While a steriliser is under pressure, a pin rises and must stop its closing screw from being undone. This part sits on the screw and catches the pin. Heights are from the floor of the recess it turns in.
- The recess is 48 mm across. A fixed plate closes it at 15.3, and the part must lift the lid by that plate.
- The screw's shank is 21.96 mm, with a 6 mm cross pin, 40 mm long, at height 10.5.
- The lock pin is 6 mm, 17.5 mm from the screw's axis. Its tip rises from 0 to 4.5.
- The screw has a 5 mm lead. Undoing must stop within 0.5 mm of lid travel.
- The clamping thrust must not pass through this part.
- A user may apply 20 N m.
- 1,500 a year, in warm, damp air.

With a 5 mm lead, 0.5 mm of travel is 36° of turn. Twelve holes are 30° apart and hold it to 0.42 mm; nine would allow 0.56 mm.

The ring is turned from 304, 46 mm outside with a 22 mm bore. It is 14 mm thick and sits 1 mm above the recess's floor, with 0.3 mm under the plate, so it takes none of the clamping thrust but picks up the plate as the screw rises. The holes are 7 mm wide for the 6 mm pin and 4.5 mm deep. The pin enters them by 3.5 mm and doesn't reach their roof.

The cross pin's hole lies above the lock holes with 2 mm of metal between, and is turned 15° so that it runs between them. At 20 N m the lock pin pushes with 1,140 N. The webs between the holes are only 2 mm at their thinnest, which is the price of twelve, so I want that torque tested.

The model, in build123d:

```python
"""Lock ring. The recess's floor is at z = 97.7."""

from math import cos, radians, sin
from build123d import *

SHANK = 22
CAP_LOW = 113
RING_D, RING_T, RING_HOLES, RING_HOLE_H, RING_PLAY, CROSS_PIN = 46, 14, 12, 4.5, 0.3, 6
RING_Z = CAP_LOW - RING_PLAY - RING_T
LOCK_R = 17.5
LOCK_D = 6
UP = (Align.CENTER, Align.CENTER, Align.MIN)
CUT = Mode.SUBTRACT


def turned(points):
    with BuildPart() as part:
        with BuildSketch(Plane.XZ):
            Polygon(*points, align=None)
        revolve(axis=Axis.Z)
    return part.part


def ring(outside, bore, high):
    return turned([(bore / 2, 0), (outside / 2, 0), (outside / 2, high), (bore / 2, high)])


def polar(r, angle):
    return r * cos(radians(angle)), r * sin(radians(angle))


def radial(angle, r, z):
    """A place whose z points outward from the screw's axis, with y upward."""
    return Plane((*polar(r, angle), z), x_dir=(*polar(1, angle + 90), 0), z_dir=(*polar(1, angle), 0)).location


PIN_Z, PIN_ANGLE = RING_Z + RING_T - 4.5, 180 / RING_HOLES

with BuildPart() as part:
    add(Pos(0, 0, RING_Z) * ring(RING_D, SHANK, RING_T))
    with Locations((0, 0, RING_Z)), PolarLocations(LOCK_R, RING_HOLES):
        Cylinder(LOCK_D / 2 + 0.5, RING_HOLE_H, align=UP, mode=CUT)
    with Locations(radial(PIN_ANGLE, 0, PIN_Z)):
        Cylinder(CROSS_PIN / 2, RING_D + 2, mode=CUT)

result = part.part
```
